- Closes the rear of a small air cylinder, on the side that is vented.
- Datum: the cover's inner face on the cylinder axis; distances run rearward.
- Housing: 18 mm H9 bore, with a 17 mm shoulder 0.15 mm ahead of the datum.
- Snap ring: 14.6 mm inside diameter, its front face at 1.3 mm.
- Spring: 9.4 mm outside, pushing rearward with 14 to 21 N; its end must rest at 3.2 mm.
- Stop: a flat ring on the piston, 15 mm outside, strikes the inner face with up to 85 N.
- The housing's rear face is at 4.3 mm, and nothing may stand beyond it. A customer's spigot with a 12.5 mm bore enters from there.
- 1,200 a year; dry air.

The chamber is vented, so the cover needs no seal groove. A plain disc with a boss is enough, turned from 6061-T6 and anodised.

The rim is 17.95 mm across for a free fit in the bore, and 1.3 mm thick. The spring holds it against the snap ring, and the 0.15 mm left at the shoulder ensures that the ring can enter its groove.

The spring needs 3.2 mm of depth, more than the rim has. A 12 mm boss therefore carries its seat rearward through the snap ring. It has 0.25 mm of clearance all round inside the customer's spigot. With a 0.8 mm floor it ends at 4.0 mm, 0.3 mm below the rear face.

The seat is bored to 9.75 mm, which leaves walls of about 1.1 mm and a flat inner face around it for the piston's stop.

The model, in CadQuery:

```python
"""Cover. From its inner face at z = 0 down to the boss that holds the spring's seat."""

import cadquery as cq

LEAD_IN = 0.3
LENGTH = 35
LOCATING_DEPTH = 2
PISTON_STROKE = 5.5
BORE_FLOOR_Y = 17.5
DAMPER_T = 1
PISTON_LENGTH = 4.3
PISTON_WEB = 1
MAGNET_T = 1.5
MAGNET_PLAY = 0.1
HOLDER_WALL = 0.8
SPRING_SEAT_D = 9.75
COVER_D = 17.95  # it closes the vented spring chamber, and needs no seal
COVER_BOSS_D, COVER_BOSS, COVER_FLOOR, COVER_EDGE = 12, 2.7, 0.8, 0.15  # the boss houses the spring and ends under the rear face
RING_T = 1
PISTON_Y = BORE_FLOOR_Y + DAMPER_T
HOLDER_Y = PISTON_Y + PISTON_WEB
HOLDER_LENGTH = PISTON_LENGTH - PISTON_WEB + MAGNET_T + MAGNET_PLAY + HOLDER_WALL
RING_Y = LENGTH - LOCATING_DEPTH - RING_T
COVER_Y = HOLDER_Y + HOLDER_LENGTH + PISTON_STROKE
COVER_RIM = RING_Y - COVER_Y
COVER_LENGTH = COVER_RIM + COVER_BOSS

cover = (
    cq.Workplane("XY")
    .circle(COVER_D / 2)
    .extrude(-COVER_RIM)
    .faces(">Z")
    .edges()
    .chamfer(COVER_EDGE)
    .faces("<Z")
    .workplane()
    .circle(COVER_BOSS_D / 2)
    .extrude(COVER_BOSS)
    .faces("<Z")
    .edges()
    .chamfer(LEAD_IN)
    .faces(">Z")
    .workplane()
    .hole(SPRING_SEAT_D, COVER_LENGTH - COVER_FLOOR)
    .faces(">Z")
    .edges(cq.selectors.RadiusNthSelector(0))
    .chamfer(LEAD_IN)
)

result = cover
```
